Two profile rails guide a camera mast and are screwed to a 4 mm aluminium plate; this piece receives the screws of one rail behind that plate. The rail is 380 mm long, and its M4 screws stand 10, 130, 250 and 370 mm from the lower end. They are 20 mm long, and 13.7 mm of that is used up by rail and plate. The leaning mast puts up to 10 N m on each rail through a carriage 61 mm long. There are 8 mm free behind the plate. The back of the plate is open to the rain, and 400 pieces a year are needed.

M4 threads in the 4 mm aluminium plate would be short and soft, and eight loose nuts would have to be held from behind. One steel strip per rail solves both. It is held by its first screw, and the others then find their threads.

It is laser-cut from 6 mm mild steel, 16 by 380 mm, tapped M4 right through at the four places, and zinc-plated against the rain. The screws reach 6.3 mm past the plate, so they use the full 6 mm of thread, more than eight turns.

The 10 N m act over about 40 mm of the carriage, which pulls with some 250 N on the nearest screw. That is little for M4 in steel. The strip also spreads this pull along the thin plate, where single nuts would dent it. It leaves 2 mm of the space behind.

The model, in OpenSCAD:

```openscad
// Rail strip.

$fn = 96;

RAIL_L = 380;
RAIL_PITCH = 60;
RAIL_HOLES = [for (k = [-3:3]) RAIL_L / 2 + RAIL_PITCH * k];
eps = 0.01;

module oblong(width, height, radius) {
    offset(r = radius)
        square([width - 2 * radius, height - 2 * radius], center = true);
}

module holes(d, start, end, places) {
    for (p = places)
        translate([p[0], p[1], start - eps])
            cylinder(d = d, h = end - start + 2 * eps);
}

difference() {
    translate([0, RAIL_L / 2, 0])
        linear_extrude(height = 6)
            oblong(16, RAIL_L, 3);
    holes(4, 0, 6, [for (i = [0:2:len(RAIL_HOLES) - 1]) [0, RAIL_HOLES[i]]]);
}
```
